- Chassis and circuit carrier of a small two-wheeled car; 100,000 a year.
- Datum: x forward from the axle, y from the centreline, in mm.
- Below: two gear drives taped on at x −7 to 23, y ±10 to ±30.
- Wheels: 38.8 over the tyre, axis 12.2 below the underside, inner faces at y ±34.4.
- Skid: M5 bolt at (63.5, 0).
- Above: cell holder 31.6 × 58, centred at (11.8, 0); its two 1.2 wires pass down at (11.8, −8) to pads at (−27.5, −31.5) and (−19.5, −31.5).
- Sensors at (61, ±10), floor lamps at (67.8, ±10), signal lamps at (57.2, ±31.8), switch at (−28.4, 0), DIP-8 socket at (−13, 0), trimmers at (−23.3, ±21.7).
- Ten resistors, leads 7.62 apart along y, at (32.5, 0), (36.5, 0), (51.2, ±7), (55.2, ±7), (55.5, ±20) and (59, ±20); two transistors, three leads 1.8 apart along x, at (42.4, ±6.6); two capacitors, leads 2 apart along x, at (65.3, ±16.7).
- Leads are 0.5 round; trimmer legs are 0.8 × 0.3.
- Load: 30 N down on the holder.
- Room: 120 × 95.

The wheels and the outlying parts set the outline. I use 1.6 mm FR4, drilled and routed.

The tail is 72 mm wide, to reach the battery pads at y = −31.5, and ends at x = −16.5, about 1.5 mm clear of the tyres. Between the wheels the board narrows to 58 mm, 5.4 mm inside each wheel face. At the front it widens again into two round ears that carry the signal lamps. The nose is an arc of 55 mm radius, and the whole board is 105 mm long.

With the drives' middles 40 mm apart, 30 N gives 300 N mm. A 30 mm strip has a section modulus of 12.8 mm³, so the stress is 23 MPa.

Holes are 0.8 mm for round leads and 1.0 mm for the trimmers' flat legs, which measure 0.85 mm across their corners. The skid bolt gets 5.3 mm, and the two battery wires share one 4 mm hole.

CAD program (build123d, mm):

```python
"""Board."""

import math
from build123d import *

SIDES = (-1, 1)  # right, left
BOARD_REAR, BOARD_L, BOARD_W, BOARD_T, WAIST_W, TAIL_L = -32.5, 105, 72, 1.6, 58, 16
NOSE_R, EAR_R, EAR_FILLET, CORNER_R, NOTCH_R = 55, 3.5, 4.5, 2.5, 1
SKID_X, SKID_HOLE = 63.5, 5.3
LEAD_HOLE, TRIMMER_HOLE, WIRE_HOLE_Y, WIRE_HOLE_D = 0.8, 1, -8, 4
HOLDER_X = 11.8
SWITCH_AT, CHIP_AT, TRIMMER_AT = (-28.4, 0), (-13, 0), (-23.3, 21.7)
BASE_RESISTORS_X = (36.5, 32.5)
TRANSISTOR_AT, PULL_UP_AT, SENSOR_RESISTOR_AT = (42.4, 6.6), (51.2, 7), (55.2, 7)
LAMP_RESISTOR_AT, FLOOR_RESISTOR_AT = (55.5, 20), (59, 20)
CAPACITOR_AT, RED_LED_AT, FLOOR_LED_AT, SENSOR_AT = (65.3, 16.7), (57.2, 31.8), (67.8, 10), (61, 10)
PITCH = 2.54
RESISTOR_PINS = [(0, s * 1.5 * PITCH) for s in SIDES]
LED_PINS = [(k * PITCH / 2, 0) for k in (1, -1)]  # the cathode, at the flange's flat, and the anode
CAPACITOR_PINS = [(s, 0) for s in SIDES]
SENSOR_PINS = [(0, s * 1.7) for s in SIDES]
TRANSISTOR_PINS = [(k * 1.8, 0) for k in (1, 0, -1)]
CHIP_PINS = [(s * k * PITCH, s * 1.5 * PITCH) for s in (1, -1) for k in (1.5, 0.5, -0.5, -1.5)]
SWITCH_PINS = [(s * 2.5, k * 2.5) for s in SIDES for k in (-1, 0, 1)]
TRIMMER_PINS = [(-2.5, -2.5), (0, 2.5), (2.5, -2.5)]


def pair(at, turned=False):
    """The right and the left place of a part on the board; turned: the right one faces the other way."""
    return [Location((at[0], s * at[1], 0), 180 if turned and s < 0 else 0) for s in SIDES]


RESISTORS = [Pos(x, 0) for x in BASE_RESISTORS_X] + [p for at in (PULL_UP_AT, SENSOR_RESISTOR_AT, LAMP_RESISTOR_AT, FLOOR_RESISTOR_AT) for p in pair(at)]
RED_LED_PLACES = [place * Rot(0, 0, 90 * s) for place, s in zip(pair(RED_LED_AT), SIDES)]
PACKAGES = [(RESISTORS, RESISTOR_PINS), (RED_LED_PLACES + pair(FLOOR_LED_AT), LED_PINS), (pair(CAPACITOR_AT), CAPACITOR_PINS), (pair(SENSOR_AT), SENSOR_PINS),
            (pair(TRANSISTOR_AT), TRANSISTOR_PINS), ([Pos(*CHIP_AT)], CHIP_PINS), ([Pos(*SWITCH_AT)], SWITCH_PINS)]
LEAD_HOLES = [tuple((place * Pos(*pin)).position)[:2] for places, pins in PACKAGES for place in places for pin in pins]
TRIMMER_HOLES = [tuple((place * Pos(*pin)).position)[:2] for place in pair(TRIMMER_AT, True) for pin in TRIMMER_PINS]


def board_outline():
    half, waist, nose = BOARD_W / 2, WAIST_W / 2, BOARD_REAR + BOARD_L
    centre = Vector(nose - NOSE_R, 0)
    ear = centre + Vector(math.sqrt((NOSE_R - EAR_R) ** 2 - (half - EAR_R) ** 2), half - EAR_R)
    hollow = Vector(ear.X - math.sqrt((EAR_R + EAR_FILLET) ** 2 - (waist + EAR_FILLET - ear.Y) ** 2), waist + EAR_FILLET)
    a, b, c = (hollow.X, waist), hollow + (ear - hollow).normalized() * EAR_FILLET, centre + (ear - centre).normalized() * NOSE_R
    with BuildSketch() as s:
        with BuildLine():
            Polyline((BOARD_REAR, 0), (BOARD_REAR, half), (BOARD_REAR + TAIL_L, half), (BOARD_REAR + TAIL_L, waist), a)
            RadiusArc(a, b, -EAR_FILLET)
            ThreePointArc(b, (ear.X, half), c)
            RadiusArc(c, (nose, 0), NOSE_R)
            mirror(about=Plane.XZ)
        make_face()
        fillet([v for v in s.vertices() if v.X < BOARD_REAR + 1 and abs(v.Y) > 1], CORNER_R)
        fillet([v for v in s.vertices() if abs(v.X - BOARD_REAR - TAIL_L) < 0.01], NOTCH_R)
    return s.sketch


with BuildPart() as p:
    extrude(board_outline(), BOARD_T, dir=(0, 0, 1))
    with Locations((SKID_X, 0)):
        Hole(SKID_HOLE / 2)
    with Locations((HOLDER_X, WIRE_HOLE_Y)):
        Hole(WIRE_HOLE_D / 2)
    with Locations(*LEAD_HOLES):
        Hole(LEAD_HOLE / 2)
    with Locations(*TRIMMER_HOLES):
        Hole(TRIMMER_HOLE / 2)

result = p.part
```
